A garlic press clears its sieve with pins that enter from outside. Design the pad that carries them. Datum: the centre of the hole pattern on the sieve's outer face, x away from the pivot, which lies at x −44.5.

- Sieve: 2 mm thick, 52 holes, 2.2 mm inside and 3 × 2.6 mm outside. The pattern is centred on their inner ends; the outer mouths lie 0.3 mm farther from the pivot. Columns of 5, 8, 9, 8, 9, 8, 5 along x at 4.4 mm pitch; rows 3.2 mm apart.
- The pad swings in about the pivot and may sit 0.25 mm off sideways. Its face stops on the sieve, with up to 640 N.
- It mounts on a plunger's flat back, 2.4 mm behind that face and about 39 × 33 mm.
- The back has an oval socket 3.3 mm deep, 34.4 × 30.7 mm at its mouth, centred at x 2, and 32.8 × 30.1 mm near its floor, centred at x 1.5. Juice must stay out of it.
- Holes in the socket's floor: 3 mm at x −11, 2.5 mm at x 13, both 6.2 mm deep.
- Food contact, hot water. 100,000 a year.

Fifty-two fine pins on one plate call for injection moulding. Food-grade acetal is stiff, slides well and stands hot water, but it glues badly, so the pad has to hold by a press fit.

Each pin is 3.2 mm long and passes 1.2 mm through the sieve. It tapers from 1.7 to 1.3 mm, so it enters the hole's mouth easily, but at full depth its root radius leaves only about 0.2 mm sideways, and 0.1 mm toward the pivot. With 0.25 mm of misalignment the outermost pins may just rub, which needs testing. The flat 2.4 mm plate spans the socket, so it takes the stop load on the narrow rim round the mouth. Its flat face overlaps that rim by about 74 mm², which makes roughly 9 MPa, and perhaps twice that where the rim bears unevenly. Acetal yields at about 60 MPa, so the plate holds.

Two pegs go into the plunger. Five small ribs on each stand 0.2 mm proud of the hole's wall and crush as they enter, and a collar centres the peg. The pegs differ in size, so the pad can't go in the wrong way round.

A skirt 3 mm long and 0.9 mm thick plugs the socket. Its tip is 0.15 mm too large on every side, so it flexes and presses all round. That seal still needs a leak test.

CAD program (FreeCAD, mm):

```python
"""Pin pad."""

from math import pi, radians, tan
import FreeCAD as App
import Part
from FreeCAD import Vector

DIE_TILT = 6  # tilt of the plunger's die, which adds to the slope of the socket's far end
DRAFT = 1
CORE_DRAFT = 2
SMALL_R = 0.5
PAD_ANGLE = 18
COLUMNS, COLUMN_PITCH, ROW_PITCH = (5, 8, 9, 8, 9, 8, 5), 4.4, 3.2
PAD_L, PAD_W, PAD_T, PAD_SHIFT = 37.5, 32.5, 2.4, 2
PIN_D, PIN_TIP, PIN_L, ROOT_R = 1.7, 1.3, 3.2, 0.25
SOCKET_NEAR = -15.2
SOCKET_FAR = 19.2
SOCKET_W = 30.7
SOCKET_DRAFT = 6
LIP_L, LIP_T, LIP_TIGHT, LIP_DRAFT = 3, 0.9, 0.15, 0.5  # the pad's lip plugs it, this tight on each side, and keeps juice and water out
PAD_PEGS = ((-11, 3), (13, 2.5))  # place and diameter: unlike, so the pad fits one way only
PEG_L = 6
STEM_L = 3
LEAD_IN = 0.4
COLLAR_L = 2
COLLAR_TIGHT = 0.1
PEG_RIBS, PEG_RIB_R, PEG_TIGHT, PEG_LEAD = 5, 0.3, 0.4, 20  # the pegs' ribs crush in their holes


def slope(angle):
    return tan(radians(angle))


HOLES = [((i - len(COLUMNS) // 2) * COLUMN_PITCH, (j - (n - 1) / 2) * ROW_PITCH) for i, n in enumerate(COLUMNS) for j in range(n)]


def edges_at(shape, z):
    """The edges centred on a height."""
    return [e for e in shape.Edges if abs(e.CenterOfMass.z - z) < 0.01]


def oval(x, z, x_radius, y_radius):
    """A level ellipse, centred on the pad's long axis."""
    return Part.Wire(Part.Ellipse(Vector(x, 0, z), x_radius, y_radius).toShape())


def socket_at(depth):
    """Near end, far end and width of the pad's socket. It lets the pad in at its near end, and the die's core out at the far one."""
    inward = depth * slope(SOCKET_DRAFT)
    return SOCKET_NEAR + inward, SOCKET_FAR - depth * slope(PAD_ANGLE + DIE_TILT + CORE_DRAFT), SOCKET_W - 2 * inward


def oval_plug(near, far, width, grown, draft):
    """A lip-high oval on the pad's axes, grown all round and widening upwards by its draft."""
    x = (near + far) / 2
    x_radius, y_radius = (far - near) / 2 + grown, width / 2 + grown
    widening = LIP_L * slope(draft)
    return Part.makeLoft(
        [oval(x, 0, x_radius, y_radius), oval(x, LIP_L, x_radius + widening, y_radius + widening)],
        True,
    )


def ribbed_peg(hole):
    """A peg for a drilled hole, standing on its tapered tip: ribs hold it, a collar centres it and a stem spans the socket."""
    core = (hole + PEG_TIGHT) / 2 - PEG_RIB_R
    tip, stem = core - LEAD_IN * slope(PEG_LEAD), hole / 2 + PEG_RIB_R
    collar = Part.makeCylinder((hole + COLLAR_TIGHT) / 2, COLLAR_L, Vector(0, 0, PEG_L - COLLAR_L))
    # made on the -x side and turned from there, which keeps the rib's seam inside the core
    rib = Part.makeCylinder(PEG_RIB_R, PEG_L, Vector(-core, 0, 0))
    ribs = [rib.rotated(Vector(0, 0, 0), Vector(0, 0, 1), 180 + i * 360 / PEG_RIBS) for i in range(PEG_RIBS)]
    return (
        Part.makeCylinder(core, PEG_L)
        .multiFuse(ribs)
        .common(Part.makeCone(tip, tip + PEG_L * slope(PEG_LEAD), PEG_L))
        .fuse(collar)
        .fuse(Part.makeCone(stem, stem + STEM_L * slope(DRAFT), STEM_L, Vector(0, 0, PEG_L)))
        .removeSplitter()
    )


def sealing_lip():
    """A thin oval skirt, standing on its rounded end, which is larger than the socket and presses on it all round."""
    seal = socket_at(LIP_L - ROOT_R)
    lip = oval_plug(*seal, LIP_TIGHT, LIP_DRAFT).cut(oval_plug(*seal, LIP_TIGHT - LIP_T, -LIP_DRAFT))
    return lip.makeFillet(ROOT_R, edges_at(lip, 0))


pad = Part.Face(oval(PAD_SHIFT, -PAD_T, PAD_L / 2, PAD_W / 2)).extrude(Vector(0, 0, PAD_T))
pad = pad.makeFillet(SMALL_R, edges_at(pad, 0))

pin = Part.makeCone(PIN_D / 2, PIN_TIP / 2, PIN_L)
pin = pin.makeFillet(SMALL_R, edges_at(pin, PIN_L))
pad = pad.multiFuse([pin.translated(Vector(x, y, 0)) for x, y in HOLES])

for place, diameter in PAD_PEGS:
    pad = pad.fuse(ribbed_peg(diameter).translated(Vector(place, 0, -PAD_T - STEM_L - PEG_L)))

# roots of the pins and of the pegs
roots = [e for e in edges_at(pad, 0) + edges_at(pad, -PAD_T) if isinstance(e.Curve, Part.Circle)]
pad = pad.makeFillet(ROOT_R, roots)

# the lip, and its root inside and out
pad = pad.fuse(sealing_lip().translated(Vector(0, 0, -PAD_T - LIP_L)))
roots = [e for e in edges_at(pad, -PAD_T) if PAD_L < e.Length < pi * PAD_W]
pad = pad.makeFillet(ROOT_R, roots)

result = pad
Part.show(result)
```
